A junction box on an outdoor motion platform holds a board with one lamp for each of twelve limit switches. After a stop, the operator has to see which lamp has changed without opening the box. Design its cover.

- The box's top is 114 x 74 mm, corners R6, around an opening of 98 x 58.
- Blind M4 threads at (±52, ±32) from its centre, 10 mm deep. The screws are M4 x 12 cap screws.
- A sponge gasket runs inside the wall's edge and stands 1 mm proud before closing.
- The cover must press the gasket down evenly and rest on the wall.
- Rain and sun, IP55; only light knocks.
- Quantity: 30 a year.

The lamps have to show through, so the whole cover is clear. A metal lid with a window would need a second seal. I choose acrylic because it stands sunlight well and a laser cuts it with a clean edge, where polycarbonate would char.

The outline repeats the box's, 114 x 74 mm with R6 corners, so no edge sticks out to be knocked.

At 5 mm the plate is stiff enough to press the soft sponge between screws that are 104 mm apart. It also suits the screws: 12 - 5 leaves 7 mm in a 10 mm thread, so they tighten before they touch bottom.

The four holes are 4.5 mm, plain and not countersunk, because a conical head would wedge the acrylic apart. The screws go in dry, since threadlocker crazes this plastic.

The part in build123d (millimetres):

```python
"""Box lid. Clear, so that the lamps show which switch has tripped."""

from build123d import *

CLEARANCE = {3: 3.4, 4: 4.5, 5: 5.5, 6: 6.6, 8: 9, 10: 11, 12: 13.5}


def four(x, y=None):
    """The corners of a centred rectangle, from its half sizes."""
    y = x if y is None else y
    return [(x, y), (-x, y), (-x, -y), (x, -y)]


BOX_L = 114
BOX_W = 74
BOX_R = 6
LID_SCREWS = four(52, 32)
LID_T = 5

with BuildPart() as lid:
    with BuildSketch():
        RectangleRounded(BOX_L, BOX_W, BOX_R)
    extrude(amount=LID_T)
    with Locations(*LID_SCREWS):
        Hole(CLEARANCE[4] / 2)

result = lid.part
```
